- Face of a humanoid robot: closes the head in front of a depth camera.
- Datum: the nodding axis at the head's middle; x forward, z up.
- Head shape: 164 mm wide, 213 mm high from z = −38 to 175, front at x = 108. The helmet halves end on a plane through x = 56, z = 66 that leans back 2° and, from the middle, falls back 1° to each side. The visor carries their surface on.
- Camera: 80 mm wide, from z = 63 to 85, front at x = 91. Its optics lie within the middle 66 mm and need a free view.
- Shelf under the camera: front face at x = 88, with M3 threads at y = ±12, z = 58.5.
- Neck collar: as the head bows 30° and turns ±75°, it reaches up to a plane through x = 62, z = −35 that rises 24° forward.
- Neck: round, up to 110 mm across, upright below the datum. As the head bows 30°, the neck points 60° down from the head's forward.
- Indoor use, light knocks; 200 a year.

The visor continues the head's surface from the helmet's edge forward, with a 2.5 mm wall. Its edge starts 0.5 mm in front of the helmet's own. With no gap, a print that comes out 0.3 mm long would bear on the helmet before its wells reach the shelf. A window 80 mm wide and 22 mm high, centred at z = 74, lies straight before the camera and is as large as its front. A window of 70 × 16 mm would cover none of the optics. But their view spreads, and the face stands 10 to 17 mm in front of them. The smaller window would pass only about 50° in height, and 37° outward from the outer lenses at y = ±27. Stereo depth cameras commonly see about 58° by 87°, so its rim would stand in the picture. The full 80 × 22 mm passes over 60° in height and 50° outward.

The chin decides the lower edge. A level jaw would strike the collar when the head bows and turns. So the underside slopes up at 24° from x = 62, z = −33, and passes just under 2 mm above the collar's sweep.

Two wells reach back from the face to the shelf, where M3 screws hold the visor. They stand right under the camera and the window, so their tops are cut away there. At least 0.95 mm stays over the ways to their screws.

I print it in PA12. It carries nothing, and at 200 a year a mould with deep wells would cost more than it saves. Printing also lets the wall follow the curved face evenly, without draft.

The part in CadQuery (millimetres):

```python
"""Visor."""

import math
import cadquery as cq

CROWN = 175
WALL = 2.5  # shells
SEAM = 0.5
DRAFT = math.tan(math.radians(1))


def section(z, left, right, back, front, fullness):
    """The outline across z. The fullness is a power: 2 an ellipse, 4 nearly square. A moulded body is widest at its parting, and has draft from there."""
    slope, power, edges = 2 * DRAFT, 2 / fullness, []
    for side in (left, right):
        fine = []
        for k in range(121):
            across, up = polar(1, 1.5 * k)
            y = side * up**power if 0 < k < 120 else 0.0
            reach = (front - back) / 2 - slope * abs(y)
            fine.append(((back + front) / 2 + reach * math.copysign(abs(across) ** power, across), y))
        run = [0.0]
        for a, b in zip(fine, fine[1:]):
            run.append(run[-1] + math.dist(a, b))
        points = [fine[0]]
        for k in range(1, 12):
            s = run[-1] * k / 12
            i = max(j for j in range(120) if run[j] <= s)
            t = (s - run[i]) / (run[i + 1] - run[i])
            points.append(tuple(a + (b - a) * t for a, b in zip(fine[i], fine[i + 1])))
        points.append(fine[-1])
        ways = [cq.Vector(-slope, math.copysign(1, way * side), 0) * (run[-1] / 12) for way in (1, -1)]
        edges.append(cq.Edge.makeSpline([cq.Vector(x, y, z) for x, y in points], tangents=ways, parameters=list(range(13)), scale=False))
    return cq.Wire.assembleEdges(edges)


def even(rows):
    """Rows at even steps, on curves that pass through the given ones and never overshoot them."""
    steps = [math.hypot(b[0] - a[0], max(abs(v - u) for u, v in zip(a[1:5], b[1:5]))) for a, b in zip(rows, rows[1:])]
    rates = [[(v - u) / h for u, v in zip(a, b)] for a, b, h in zip(rows, rows[1:], steps)]
    slopes = [rates[0], *([2 * p * q / (p + q) if p * q > 0 else 0 for p, q in zip(a, b)] for a, b in zip(rates, rates[1:])), rates[-1]]
    out, count = [], min(max(round(sum(steps) / 16), 9), 24)
    for i in range(count):
        s, k = i * sum(steps) / (count - 1), 0
        while k < len(steps) - 1 and s > steps[k]:
            s, k = s - steps[k], k + 1
        t, h = s / steps[k], steps[k]
        out.append([(1 + 2 * t) * (1 - t) ** 2 * a + t * (1 - t) ** 2 * h * p + t * t * (3 - 2 * t) * b + t * t * (t - 1) * h * q for a, b, p, q in zip(rows[k], rows[k + 1], slopes[k], slopes[k + 1])])
    return out


def body(rows, wall=0.0):
    """A smooth solid through rows (z, left, right, back, front, fullness). With wall: the room inside, which runs past the ends."""
    rows = even(rows)
    if wall:
        near = [(rows[max(k - 1, 0)], rows[min(k + 1, len(rows) - 1)]) for k in range(len(rows))]
        rows = [[r[0], *(r[i] + wall * min(math.hypot(1, (b[i] - a[i]) / (b[0] - a[0])), 4) * (1 if i % 2 else -1) for i in range(1, 5)), r[5]] for r, (a, b) in zip(rows, near)]
        rows[0][0] -= 0.5
        rows[-1][0] += 0.5
    return cq.Workplane(obj=cq.Solid.makeLoft([section(*r) for r in rows]))


def polar(r, angle):
    return r * math.cos(math.radians(angle)), r * math.sin(math.radians(angle))


def leaning(angle):
    """The direction in the link's side view, so many degrees up from forward."""
    return polar(1, angle)[0], 0, polar(1, angle)[1]


def across(origin, angle):
    """A workplane that faces a leaning direction; its x is the link's y."""
    return cq.Workplane(cq.Plane(origin, (0, 1, 0), leaning(angle)))


RELIEF = 0.3  # between the wells and the camera's underside
SKULL = [(-38, -44, 44, -6, 88, 2.4), (-15, -62, 62, -48, 99, 2.4), (15, -72, 72, -74, 105, 2.3), (60, -82, 82, -86, 108, 2.35), (105, -81, 81, -83, 104, 2.35), (140, -69, 69, -68, 88, 2.3), (163, -48, 48, -44, 64, 2.2), (CROWN, -15, 15, -8, 28, 2)]

CAMERA = (22, 80, 22)
HEAD_CAMERA_X = 80
SHELF = (56, 63)
VISOR_POSTS = [(-12, sum(SHELF) / 2 - 1), (12, sum(SHELF) / 2 - 1)]  # y, z
POST, POST_FLOOR, REACH = 10.5, 2, 100


def post_rods(d, start):
    """Rods along the posts, from so far past their feet."""
    return cq.Workplane("YZ", origin=(HEAD_CAMERA_X + 8 + start, 0, 0)).pushPoints(VISOR_POSTS).circle(d / 2).extrude(REACH - start)


JAW = -33
FACE_SEAM = (56, 0, 66), 2
CHIN = (62, 0, -33), -66  # it slopes up to pass over the collar when the head is bowed and turned

# all that lies past the seam, with draft to both sides
face = (
    across(FACE_SEAM[0], FACE_SEAM[1] - 90)
    .polyline([(0, SEAM), (400, SEAM - 400 * DRAFT), (400, 400), (-400, 400), (-400, SEAM - 400 * DRAFT)])
    .close()
    .extrude(400, both=True)
)
visor = body(SKULL).intersect(face)  # clear of the helmet, so that the wells seat first

# the room inside, less the posts on the frame, for screws from outside
visor = visor.cut(body(SKULL, WALL).cut(post_rods(POST, 0)))
visor = visor.cut(post_rods(6.5, POST_FLOOR)).cut(post_rods(3.4, -1))

# as large as the camera's front, for its view spreads
lenses = cq.Workplane("YZ", origin=(70, 0, SHELF[1] + 11)).rect(80, 22).extrude(50).edges("|X").fillet(7)
visor = visor.cut(lenses)

# jaw, chin and neck
visor = visor.cut(cq.Workplane("XY", origin=(0, 0, JAW)).rect(400, 400).extrude(-60))
visor = visor.cut(across(*CHIN).rect(1400, 1400).extrude(700))
visor = visor.cut(across((0, 0, 0), -60).circle(110 / 2).extrude(100))

# the posts clear the camera
visor = visor.cut(
    cq.Workplane("XY", origin=(HEAD_CAMERA_X, 0, SHELF[1] - RELIEF))
    .box(CAMERA[0] / 2 + SEAM, 40, 3 + RELIEF, centered=(False, True, False))
)

result = visor
```
